If the drive of a small lift runs too far, its moving arm must land on a fixed stop that can be set. This part carries an M3 stop screw below a shelf. Measure x and y from the lead screw's axis, seen from below with x to the right and y up, and depth from the shelf's underside. The stop screw stands at (13, 8.5), and its tip meets the arm 50.2 mm down. The shelf has holes for two M3 screws at (23.5, 1.5) and (21.5, 9.5), which reach 5.5 mm below it, and its side edge is at x = 29.

The arm sweeps past with its side at x = 16. The drive nut's flange comes down to 55 mm and reaches 12 mm toward the stop at y = 0, on a straight side that runs from 13.3 mm at y = -2 to 7.8 mm at y = 7.5; the nut must be able to leave downward for service. A runaway lands with up to 1.1 kN. One per lift, 300 a year, in a cleanroom.

The arm leaves only 13 mm between its side and the shelf's edge, so the bar is a post 11 mm wide and 15 mm deep, with 2 mm of air beside the arm. At 63 mm long it ends in a 6 mm foot that reaches under the arm and is tapped M3 through for the stop screw. The foot's top is 57 mm down, 2 mm clear of the nut's flange. Its inner corner is cut away so that the nut can pass, if it is kept from turning and the screw is turned instead.

The load hangs outside the post. In the foot it gives 1100 × 5 = 5500 N mm, or 61 MPa at 6 × 15 mm. In the post, which it pulls off centre both ways, it gives about 53 MPa. Both are easy for 6061-T6, milled from block and anodised.

The screws in the shelf are the tight spot, because the load prises the bar about its outer edge. I estimate up to 1.8 kN on one of them, against 2.26 kN at yield for a 450 MPa stainless M3. The top is tapped 7 mm deep for them.

CAD program (OpenSCAD, mm):

```openscad
// Stop bar, in the lift's own coordinates and upright: the lead screw's axis is at x = -34.5, y = 97,
// and the shelf's underside at z = 124.5. The brief's x runs toward -x here, and its depth toward -z.

$fn = 96;

PITCH = 0.5;  // of an M3 thread
AXIS_X = -34.5;
SHELF_W = 58;
SHELF_HIGH = 124.5;
LEFT = AXIS_X - SHELF_W / 2;
BAR_X = [LEFT, LEFT + 11];
BAR_Y = [95, 110];
BAR_Z = 61.5;
BAR_FOOT = 6;
BAR_SCREWS = [[LEFT + 5.5, 98.5], [LEFT + 7.5, 106.5]];  // well in from the outer edge, about which the load prises the bar
STOP_SCREW = [-47.5, 105.5];
BAR_TOE = [5.5, 9.5];  // the cut corner of the foot lets the nuts out for service
toe = STOP_SCREW[0] + 4;
eps = 0.01;

module block(xs, ys, zs) {
    translate([xs[0], ys[0], zs[0]])
        cube([xs[1] - xs[0], ys[1] - ys[0], zs[1] - zs[0]]);
}

// A thread down from the mouth, and its pilot hole 2.5 pitches deeper.
module blind_tap(d, depth) {
    translate([0, 0, -depth])
        cylinder(d = d, h = depth + eps);
    translate([0, 0, -depth - 2.5 * PITCH])
        cylinder(d = d - PITCH, h = depth + 2.5 * PITCH + eps);
}

difference() {
    union() {
        block(BAR_X, BAR_Y, [BAR_Z, SHELF_HIGH]);
        translate([0, 0, BAR_Z])
            linear_extrude(BAR_FOOT)
                polygon([
                    [LEFT, BAR_Y[0]],
                    [toe - BAR_TOE[0], BAR_Y[0]],
                    [toe, BAR_Y[0] + BAR_TOE[1]],
                    [toe, BAR_Y[1]],
                    [LEFT, BAR_Y[1]]
                ]);
    }
    for (p = BAR_SCREWS)
        translate([p[0], p[1], SHELF_HIGH])
            blind_tap(3, 7);
    translate([STOP_SCREW[0], STOP_SCREW[1], BAR_Z - eps])
        cylinder(d = 3, h = BAR_FOOT + 2 * eps);
}
```
